This screw sets a glow engine's idle mixture. Distances run outward along the throttle's axis from the air throat's centre; minus is beyond it.
- Body: 5.6 mm bore from 7.8 to 12, 4.6 mm to 21.6, then an M4 x 0.5 thread to 27. Fuel enters through the bore's wall at 17 and may leave only through the valve.
- O-rings: 1 mm cord, bores 4 and 3 mm.
- Rotor: end face at 6.3. From there a 4 mm hole runs to -3.2, then a blind 2.5 mm H7 hole to -6.5. Closing moves the rotor outward 1.25 mm in 75 degrees; idle is near 60.

Fuel must fall as the rotor closes, and nothing may jam. The owner needs 90 degrees of adjustment each way, by screwdriver, and the setting must hold.

Fuel should meter the same at every turn of the screw, so it leaves through a ring gap. It enters a 1.2 mm cross hole between the O-rings, runs along a 1.5 mm bore to the open end at -3.1, and returns round the nose into the throat.

The nose tapers 1 in 10. As the rotor's hole slides over it the gap shrinks, and at 60 degrees the hole reaches the parallel 2.49 mm bar. Held to js6, the bar keeps 0.007 to 0.023 mm of play, so it all but shuts the fuel off and can't wedge.

Turning the screw in leans the idle. A 5.4 mm collar stops it after 144 degrees in, at the shut rotor, and 504 out, at the body. The O-rings are squeezed 20%; they seal the fuel in and hold the setting by friction.

Brass C360 turns cleanly at these diameters. The slender bar is turned in short lengths, so that it doesn't bend away from the tool.

The model, in CadQuery:

```python
"""Idle valve. z starts at the throat's centre and runs inward, so the brief's distances change sign here."""

from math import radians, tan
import cadquery as cq

PLAY = 0.03
ROTOR_D = 11
CONE_END = -27
THROTTLE_SWING = 75
THROTTLE_LEAD = 6
ARM_Y = 17.7
TENON_D = 6.5
TENON_L = 2
ROTOR = [(0, -6.3), (10.4, -6.3), (ROTOR_D - PLAY, -6), (ROTOR_D - PLAY, 14.4), (10.4, 14.7), (8, 14.7), (8, ARM_Y),
         (TENON_D, ARM_Y), (TENON_D, ARM_Y + TENON_L), (0, ARM_Y + TENON_L)]
SHIFT = THROTTLE_LEAD * THROTTLE_SWING / 360
IDLE_SLOT = (1, 0.7)
GROOVE_W, FINE = 1.4, 0.5  # O-ring groove for a cord of 1, and the carburettor's fine pitch
METER_D = 2.5
METER_Y = 3.2
IDLE_GAP, IDLE_TURN = 0.2, 60  # the collar's way to the shut rotor, and the throttle's angle at which the hole reaches the nose's root
NOSE_ROOT, COLLAR_Y = METER_Y - THROTTLE_LEAD * IDLE_TURN / 360, ROTOR[0][1] - SHIFT - IDLE_GAP
BAR_D, BAR_END, BAR_BORE, BAR_DEEP, FEED_D, FEED_Y = METER_D - 0.01, METER_Y - 0.1, 1.5, 15.9, 1.2, -12.3  # the spray bar slides into the hole as a spool, and cannot wedge
NOSE_L, NOSE_TAPER = 0.7, 1 / 10
NOSE = [(2, BAR_END), (BAR_D - NOSE_TAPER * NOSE_L, NOSE_ROOT + NOSE_L), (BAR_D, NOSE_ROOT)]
IDLE_END, IDLE_THREAD, IDLE_RINGS = CONE_END + FINE * 240 / 360, (-21.8, -26), ((4, -9.8), (3, -19.4))  # rings: bore, place
IDLE = [(0, BAR_END), *NOSE, (BAR_D, COLLAR_Y), (5.4, COLLAR_Y), (5.4, -11.3), (3, -11.3), (3, -18), (4.4, -18), (4.4, -20.8),
        (3.2, -20.8), (3.2, IDLE_THREAD[0]), (4, IDLE_THREAD[0]), (4, IDLE_THREAD[1] + 0.3), (3.3, IDLE_THREAD[1]), (3.3, IDLE_END), (0, IDLE_END)]


def turned(profile):
    """A solid of revolution about Z through (diameter, z)."""
    points = [(d / 2, z) for d, z in profile]
    return cq.Workplane("XZ").polyline(points).close().revolve(360, (0, 0, 0), (0, 1, 0))


def ring(bore, outside, start, end):
    return turned([(bore, start), (outside, start), (outside, end), (bore, end)])


def drilled(d, depth):
    """A blind hole down from z = 0, with the drill's point."""
    return turned([(0, 1), (d, 1), (d, -depth), (0, -depth - d / 2 / tan(radians(59)))])


def ring_groove(root, at):
    return ring(root, root + 4, at - GROOVE_W / 2, at + GROOVE_W / 2)


valve = turned(IDLE)
for groove in IDLE_RINGS:
    valve = valve.cut(ring_groove(*groove))
valve = valve.cut(drilled(BAR_BORE, BAR_DEEP).translate((0, 0, BAR_END)))

feed = cq.Workplane("YZ", origin=(0, 0, FEED_Y)).circle(FEED_D / 2).extrude(-3)
slot = cq.Workplane("XY", origin=(0, 0, IDLE_END)).rect(IDLE_SLOT[0], 6).extrude(IDLE_SLOT[1])

result = valve.cut(feed).cut(slot)
```
